This part joins a drone's arm, a 28 x 0.8 mm tube, to its folding hinge; 1,920 are needed a year, and the rotor's 72 N acts 483 mm from the pivot. Taking the pivot as datum, the tube's axis runs 15 mm above it, and the fork has cheeks 35.2 mm apart, a back wall 8 mm behind and a bridge whose underside is 40 mm up. An 8 mm pin runs in two pressed bushes of 10 mm outside diameter with 1 mm flanges. In flight the arm rises 6 degrees and a lock screw, 26 mm out, reaches 4 mm below the bridge with a 10.2 mm nose; freed, the arm swings down 74 degrees and must stop there. A rubber cable bush for a 21 mm hole goes in behind the tube, which must come out for repair without turning in use.

The thrust's moment, 72 N x 0.483 m = 35 N·m, leaves through the lock screw as 35/0.026 = 1.3 kN, so I want solid metal under its nose. I mill the socket from 6061 bar and anodise it.

It is 33 mm wide, 35 mm with both bush flanges, in a 35.2 mm fork. A pad on top lies flat against the bridge when the arm is up 6 degrees, and a 10.5 mm hole in it, 4 mm deep, takes the nose. At the back a toe meets the fork's wall after 74 degrees, so both stops are part of the socket.

The tube enters a 28.1 mm bore by 52 mm. A 1.5 mm saw slit below and an M4 screw across two ears clamp it, and an M3 thread further in takes a screw that enters the tube's wall, so it can't turn or slip out. The 21 mm cable way sits 2.5 mm above the tube's axis.

CAD program (FreeCAD, mm):

```python
"""Arm socket."""

import math
import FreeCAD as App
import Part
from FreeCAD import Vector

CLEAR = {3: 3.4, 4: 4.5, 5: 5.5}
LEAD_IN = 0.5
DIHEDRAL, FOLD = 6, 74
BRIDGE_UNDER = 40
FORK_BACK = -8
LOCK_X = 26
LOCK_HOLE = 10.5
LOCK_IN = 4
BUSH_OD = 10
TUBE_D = 28
TUBE_UP = 15
TUBE_FROM = 8
TUBE_BORE = TUBE_D + 0.1
SOCKET_W, SOCKET_L, SOCKET_D, SOCKET_ROOT = 33, 60, 34, 12
LUG_R, LUG_HEEL, SOCKET_BROW, KEEL = 7.5, 3, 29, -10
PAD_FROM, PAD_TO = 16, 42
EAR_W, EAR_BLEND, SPOT_PLAY = 16, 5.5, 0.5
CABLE_WAY = 21
CABLE_OFF = 2.5
SOCKET_CLAMP = (53, -4)
SOCKET_PIN_X = 16
SAW_D, SLIT, SLIT_THROUGH, SOCKET_SAW_TO = 50, 1.5, 2, 42
X, Y, Z = Vector(1, 0, 0), Vector(0, 1, 0), Vector(0, 0, 1)


def hole(at, way, d, depth):
    return Part.makeCylinder(d / 2, depth, at, way)


def lead_in(at, way, d):
    return Part.makeCone(d / 2 + LEAD_IN, d / 2 - LEAD_IN, 2 * LEAD_IN, at, way)


def socket_profile():
    """Side view: the pad meets the bridge when the arm is raised, the toe meets the fork's back when it is lowered."""
    rise, hang = math.radians(DIHEDRAL), math.radians(FOLD - DIHEDRAL)
    pad = [(x, (BRIDGE_UNDER - x * math.sin(rise)) / math.cos(rise)) for x in (PAD_TO, PAD_FROM)]
    heel = (-LUG_R, (FORK_BACK + LUG_R * math.cos(hang)) / math.sin(hang))
    toe = ((FORK_BACK - KEEL * math.sin(hang)) / math.cos(hang), KEEL)

    # the heel is rounded with LUG_R
    round_z = heel[1] + LUG_R * math.tan(hang / 2)
    start, middle, end = [
        Vector(-LUG_R * math.cos(a), -SOCKET_W, round_z - LUG_R * math.sin(a))
        for a in (0, hang / 2, hang)
    ]
    corners = [toe, (SOCKET_L, KEEL), (SOCKET_L, TUBE_UP + SOCKET_D / 2), *pad, (0, SOCKET_BROW), (-LUG_R, LUG_HEEL)]
    outline = Part.makePolygon([end] + [Vector(x, -SOCKET_W, z) for x, z in corners] + [start])
    return Part.Face(Part.Wire([Part.Arc(start, middle, end).toShape()] + outline.Edges))


def socket_section():
    """The sleeve seen from the arm's tip, with the pad above and the clamp's ears below."""
    r = SOCKET_D / 2
    blend_y = EAR_W / 2 + EAR_BLEND
    flat = math.acos(SOCKET_W / 2 / r)
    meet = math.acos(blend_y / (r + EAR_BLEND))
    blend_z = (r + EAR_BLEND) * math.sin(meet)

    # one quarter, from the flat side to the end of the ear
    quarter = [
        (SOCKET_W / 2, r * math.sin(flat)),
        (r * math.cos((flat + meet) / 2), r * math.sin((flat + meet) / 2)),
        (r * math.cos(meet), r * math.sin(meet)),
        (blend_y - EAR_BLEND * math.cos(meet / 2), blend_z - EAR_BLEND * math.sin(meet / 2)),
        (EAR_W / 2, blend_z),
        (EAR_W / 2, TUBE_UP - KEEL),
    ]
    edges = []
    for side, up in ((1, 1), (-1, 1), (-1, -1), (1, -1)):
        p = [Vector(SOCKET_ROOT, side * y, TUBE_UP + up * z) for y, z in quarter]
        part = [
            Part.Arc(p[0], p[1], p[2]).toShape(),
            Part.Arc(p[2], p[3], p[4]).toShape(),
            Part.LineSegment(p[4], p[5]).toShape(),
        ]
        if side == up:
            across = Vector(SOCKET_ROOT, -p[5].y, p[5].z)
            edges += part + [Part.LineSegment(p[5], across).toShape()]
        else:
            across = Vector(SOCKET_ROOT, p[0].y, 2 * TUBE_UP - p[0].z)
            edges += part[::-1] + [Part.LineSegment(p[0], across).toShape()]
    return Part.Face(Part.Wire(edges))


def saw_cut(start, end):
    """What a slitting saw takes as its centre runs from start to end."""
    r = SAW_D / 2
    top = Vector(end[0], -SLIT / 2, end[1] + r)
    front = Vector(end[0] - r, -SLIT / 2, end[1])
    bottom = Vector(end[0], -SLIT / 2, end[1] - r)
    outline = Part.makePolygon([
        bottom,
        Vector(start[0], -SLIT / 2, start[1] - r),
        Vector(start[0], -SLIT / 2, start[1] + r),
        top,
    ])
    face = Part.Face(Part.Wire([Part.Arc(top, front, bottom).toShape()] + outline.Edges))
    return face.extrude(Y * SLIT)


SAW_OFF = TUBE_D / 2 - SLIT_THROUGH + SAW_D / 2  # from the tube's axis to the saw's
LOCK_TURN = App.Rotation(Y, DIHEDRAL)
LOCK_AT = LOCK_TURN.multVec(Vector(LOCK_X, 0, BRIDGE_UNDER))
LOCK_WAY = LOCK_TURN.multVec(Vector(0, 0, -1))


def clamp_screw_hole(at, m, head):
    """Across a slit, from +Y: spot face, clearance in the near ear, thread in the far one."""
    return [
        hole(at + Y * (EAR_W / 2), Y, head + SPOT_PLAY, SOCKET_W),
        hole(at, Y, CLEAR[m], EAR_W),
        hole(at, -Y, m, SOCKET_W / 2),
    ]


socket = socket_section().extrude(X * (SOCKET_L - SOCKET_ROOT))
root = Part.makeBox(2 * SOCKET_ROOT, SOCKET_W, 2 * (TUBE_UP - KEEL), Vector(-SOCKET_ROOT, -SOCKET_W / 2, KEEL))
socket = socket.fuse(root).removeSplitter()
socket = socket.common(socket_profile().extrude(Y * (2 * SOCKET_W)))

cuts = [
    hole(Vector(SOCKET_L, 0, TUBE_UP), -X, TUBE_BORE, SOCKET_L - TUBE_FROM),
    lead_in(Vector(SOCKET_L, 0, TUBE_UP), -X, TUBE_BORE),
    hole(Vector(SOCKET_L, 0, TUBE_UP + CABLE_OFF), -X, CABLE_WAY, SOCKET_L + LUG_R),
    hole(Vector(0, -SOCKET_W / 2, 0), Y, BUSH_OD, SOCKET_W),
]
for side in (-1, 1):
    cuts.append(lead_in(Vector(0, side * SOCKET_W / 2, 0), Y * -side, BUSH_OD))
cuts.append(hole(Vector(SOCKET_PIN_X, 0, KEEL), Z, 3, TUBE_UP - KEEL))
cuts += clamp_screw_hole(Vector(SOCKET_CLAMP[0], 0, SOCKET_CLAMP[1]), 4, 7)
cuts.append(hole(LOCK_AT, LOCK_WAY, LOCK_HOLE, LOCK_IN))
cuts.append(lead_in(LOCK_AT, LOCK_WAY, LOCK_HOLE))
cuts.append(saw_cut((SOCKET_L + SAW_D, TUBE_UP - SAW_OFF), (SOCKET_SAW_TO, TUBE_UP - SAW_OFF)))
for tool in cuts:
    socket = socket.cut(tool)

result = socket.removeSplitter()
Part.show(result)
```
